- One of two trailing arms on which a robot's roller head floats over the floor; this one is at the end without a motor.
- Datum: the pivot's axis; y rearward, z up.
- Pivot sleeve: 7 mm across, 4.3 mm long. A second, fixed sleeve of the same size stands at y = 22, z = 0.
- The head must swing 9 degrees up and 3.5 degrees down, and stop there.
- Head: its flat end face has M4 threads at (62, -7) and (57.5, -44), and is 0.6 mm outboard of the pivot's bracket.
- The 60 mm roller, axis at (95, -34), is drawn out sideways past this arm; keep 31 mm from its axis.
- A sill may push the head rearward with 115 N on this side, 49 mm below the pivot.
- Dusty; 2,000 a year.

Pivot, stop and head all meet in one plane, so a single flat plate can do the whole job. It is laser-cut from 1.9 mm DC01 steel and e-coated.

The second sleeve becomes the stop. It stands in an arc slot at 22 mm radius, whose length sets the 12.5 degrees of travel, so no bracket or buffer is added. The pivot hole is 7.2 mm, for free turning on the sleeve.

The arm is weakest at the slot, which leaves two strips, 4 and 6 mm deep and 17 mm apart. The sill's push gives 115 × 46 = 5,300 N mm there, so bending puts 5,300 / 17 = 310 N on each strip. On the smaller, 4 × 1.9 = 7.6 mm², that is about 41 MPa.

The lower strip carries more, because the push swings the head up until the slot's lower end meets the stop. The sleeve then presses on the middle of this strip with 115 × 49 / 22 = 256 N. Over the slot's 7.2 mm width, with both ends held, that gives 256 × 7.2 / 8 = 230 N mm, or 230 / (1.9 × 6² / 6) = 20 MPa. The 310 N and, at most, the whole 115 N of direct pull add 425 / (6 × 1.9) = 37 MPa. The sum is about 57 MPa, well below the 140 MPa at which the softest DC01 yields.

At the head the plate turns down along the front wall to reach both threads through 4.5 mm holes. Its rear edge steps round the roller and stays at least 32 mm from the axis, so the roller comes out with the arm in place.

The part in FreeCAD (millimetres):

```python
"""Idle arm, in the robot's axes: y rearward, z up from the floor. The pivot's axis is at y = -150, z = 64, and the head's end face at x = 150."""

import math
import FreeCAD as App
import Part
from FreeCAD import Vector

T = 1.9
PIVOT_D = 7
ROLLER_D = 60
HEAD_X = 150
HEAD_R = 33
HEAD_WALL = 2.5
ROLLER_Z = ROLLER_D / 2
HEAD_TOP = ROLLER_Z + HEAD_R + HEAD_WALL
HEAD_PORTS = [(-88, 57), (-92.5, 20), (-17.5, 38), (-22, 57)]  # y, z of holes in the head's end face; this arm uses the first two
HEAD_PIVOT = (-150, 64)
HEAD_STOP = 22
HEAD_FLOAT = (-3.5, 9)


def polar(r, degrees, at=(0, 0)):
    return at[0] + r * math.cos(math.radians(degrees)), at[1] + r * math.sin(math.radians(degrees))


def upright(p):
    """The point (y, z) on the head's end face."""
    return Vector(HEAD_X, p[0], p[1])


def plate(edges):
    """A sheet of thickness T from a closed outline on the head's end face."""
    return Part.Face(Part.Wire(edges)).extrude(Vector(T, 0, 0))


def rounded(points):
    """A closed outline through (y, z, corner radius)."""
    corners = []
    for i, (y, z, r) in enumerate(points):
        p = upright((y, z))
        a = (upright(points[i - 1]) - p).normalize()
        b = (upright(points[(i + 1) % len(points)]) - p).normalize()
        half = a.getAngle(b) / 2
        reach = r / math.tan(half)
        middle = p + (a + b).normalize() * (r / math.sin(half) - r)
        corners.append((p + a * reach, middle, p + b * reach))
    edges = []
    for i, corner in enumerate(corners):
        edges.append(Part.LineSegment(corners[i - 1][2], corner[0]).toShape())
        edges.append(Part.Arc(*corner).toShape())
    return edges


def arc_slot(centre, r, start, sweep, width):
    end = start + sweep
    middle = start + sweep / 2
    inner, outer = r - width / 2, r + width / 2
    arcs = [
        (polar(outer, start, centre), polar(outer, middle, centre), polar(outer, end, centre)),
        (polar(outer, end, centre), polar(width / 2, end + 90, polar(r, end, centre)), polar(inner, end, centre)),
        (polar(inner, end, centre), polar(inner, middle, centre), polar(inner, start, centre)),
        (polar(inner, start, centre), polar(width / 2, start - 90, polar(r, start, centre)), polar(outer, start, centre)),
    ]
    return [Part.Arc(*[upright(p) for p in arc]).toShape() for arc in arcs]


def stop_slot(centre, r, at, span, pin):
    """The slot in an arm that swings through span past a fixed pin, which stands at the angle at."""
    spare = math.degrees(0.1 / r)
    return arc_slot(centre, r, at - span[1] + spare, span[1] - span[0] - 2 * spare, pin + 0.2)


def hole(d, centre):
    return Part.makeCylinder(d / 2, T + 0.2, upright(centre) - Vector(0.1, 0, 0), Vector(1, 0, 0))


COVER_SEAM = [(-80, HEAD_TOP), (-80, 52), (-87, 42), (-87, 14)]  # the idle arm ends here, clear of the roller


def head_arm(rear, *holes):
    """rear: its outline behind the housing's front wall, from the top round to the bottom. The arc slot stops the float."""
    y, z = HEAD_PIVOT
    outline = rounded([(y - 9, z - 9, 8), (y - 9, z + 9, 8), (-104, z + 9, 20), (-90, HEAD_TOP, 10), *rear, (-99, 16.5, 4), (-99, 44, 12), (y + HEAD_STOP, z - 13, 10)])
    arm = plate(outline)
    slot = plate(stop_slot(HEAD_PIVOT, HEAD_STOP, 0, HEAD_FLOAT, PIVOT_D))
    for tool in (slot, hole(PIVOT_D + 0.2, HEAD_PIVOT), *holes):
        arm = arm.cut(tool)
    return arm


result = head_arm([(*p, 2) for p in COVER_SEAM], *[hole(4.5, p) for p in HEAD_PORTS[:2]])
Part.show(result)
```
